A drone's camera is heavy toward its lens. Two equal weights behind the tilt axis must balance it, with about 700 g·mm between them, so that it stays put when power is off. One sits above the lens axis, one below.

Origin: where the lens axis meets the back of the mounting plate; x across, y rearward, z up, mm. The tilt axis lies 12 ahead of this face. M2 screws pass from behind into the plate at x ±12, z ±8. Their heads bear on the camera case, whose seats round the screws reach in to y 10 and press on the backs of the weights.

Between the weights sits a magnetic angle sensor on a board reaching z ±5.2; it must not be disturbed. The camera case closes round them: inner faces at x ±17.6, y 10.6 and z ±15.6, with a 6.6 radius along the rear edges, centred at y 4, z ±9.

Yearly need is 40,000, and the balance may need trimming when the camera module changes.

Little room and a magnetic sensor next door point to brass: dense, and not magnetic as steel is. Aluminium of the same size would weigh a third as much.

The weight is a bar of constant section, 10 mm deep and 9.2 mm high, sawn to 31 mm. One corner is bevelled by 4.4 mm, because a square one would hit the rounded edge of the case. The inner face stands 0.4 mm off the sensor's board.

That gives about 21 g, centred 4.6 mm behind the plate and so 16.6 mm behind the tilt axis. Two bars bring 2 x 21 x 16.6 = 697 g·mm.

Two 2.2 mm holes let the M2 screws clamp the bar to the plate. Since only the saw sets the length, a new camera module means a new stop on the saw and no new tool.

CAD program (build123d, mm):

```python
"""Counterweight. From the roll plate's back, on the lens axis."""

import math
from build123d import *

M2_CLEAR = 2.2
SIDES = (1, -1)


def tan(degrees):
    return math.tan(math.radians(degrees))


ROLL_SCREW_GRID = (24, 16)
WEIGHT_L, WEIGHT_T, WEIGHT_ZS, WEIGHT_BEVEL = 31, 10, (5.6, 14.8), 4.4  # two brass bars, whose sawn length balances the lens about the tilt axis


def grid(size, centre=(0, 0)):
    return [(centre[0] + i * size[0] / 2, centre[1] + j * size[1] / 2) for i in SIDES for j in SIDES]


def rod(root, tip, d, draft=0.0):
    """A boss, pin or hole: d across at its tip, wider by its draft toward its root."""
    way = Vector(tip) - Vector(root)
    plane = Plane(root, z_dir=way)
    return Solid.make_cone(d / 2 + way.length * tan(draft), d / 2, way.length, plane) if draft else Solid.make_cylinder(d / 2, way.length, plane)


WEIGHT_SECTION = [(0, WEIGHT_ZS[0]), (WEIGHT_T, WEIGHT_ZS[0]), (WEIGHT_T, WEIGHT_ZS[1] - WEIGHT_BEVEL), (WEIGHT_T - WEIGHT_BEVEL, WEIGHT_ZS[1]), (0, WEIGHT_ZS[1])]

with BuildPart() as weight:
    with BuildSketch(Plane.YZ):
        Polygon(*WEIGHT_SECTION, align=None)
    extrude(amount=WEIGHT_L / 2, both=True)
    add([rod((x, 0, z), (x, WEIGHT_T, z), M2_CLEAR) for x, z in grid(ROLL_SCREW_GRID) if z > 0], mode=Mode.SUBTRACT)

result = weight.part
```
